Hidden hinges carry the doors of a steel cabinet, and each hinge has two lugs welded inside the door, one above and one below a 4 mm arm on the frame. Take the 6 mm pin's axis as datum. The door's outer face and hinged edge each lie 10 away, in 1.5 mm sheet; the edge is folded back to 20 behind the face. A 1.5 mm stiffening strip lies on the inside of the face, with slots 6.2 × 4.2 centred on the pin to locate the lugs. Lug centres are 8.5 apart along the pin. The heavier door weighs about 13 kg, and one lug may have to carry all 130 N along the pin. Yearly need: 3,600.

At 3,600 a year a flat part with no bend is worth having, so the lug is a 4 mm S235 profile, laser cut, tumbled and welded in.

Round the pin it is 13 mm across with a 6.2 mm hole, which leaves 3.4 mm of wall and lets the door turn freely. Two lugs at 8.5 mm centres leave 4.5 mm for the 4 mm arm.

A tab 6 mm wide drops through the strip's slot onto the door's sheet, so the lug finds its own place before welding. A web 5.5 mm wide runs along the inside of the folded edge to its full depth. It backs the thin sheet and gives a second weld.

With the whole door on one lug, bending where it meets the strip is 130 N × 7 mm / 34.7 mm³ = 26 MPa, far below yield.

CAD program (CadQuery, mm):

```python
"""Hinge lug."""

import cadquery as cq

SKIN = 1.5
DOOR_DEPTH = 20
PIVOT_IN, HINGE_T, HINGE_PIN, KNUCKLE = 10, 4, 6, 13  # pivot from the door's face and edge
LUG_TAB = 6


def span(size, middle=0):
    return middle - size / 2, middle + size / 2


def patch(plane, u, v):
    """Sketches a rectangle between two pairs of limits."""
    return plane.moveTo(sum(u) / 2, sum(v) / 2).rect(abs(u[1] - u[0]), abs(v[1] - v[0]))


def make_hinge_lug():
    base = cq.Workplane("XY", origin=(0, 0, -HINGE_T / 2))
    knuckle = base.circle(KNUCKLE / 2).extrude(HINGE_T)
    block = patch(base, span(KNUCKLE), (2 * SKIN - PIVOT_IN, 0)).extrude(HINGE_T)
    tab = patch(base, span(LUG_TAB), (SKIN - PIVOT_IN, 0)).extrude(HINGE_T)
    web = patch(
        base, (SKIN - PIVOT_IN, -LUG_TAB / 2), (2 * SKIN - PIVOT_IN, DOOR_DEPTH - PIVOT_IN)
    ).extrude(HINGE_T)  # web that backs the door's edge
    pin = base.circle(HINGE_PIN / 2 + 0.1).extrude(HINGE_T)
    return knuckle.union(block).union(tab).union(web).cut(pin)


result = make_hinge_lug()
```
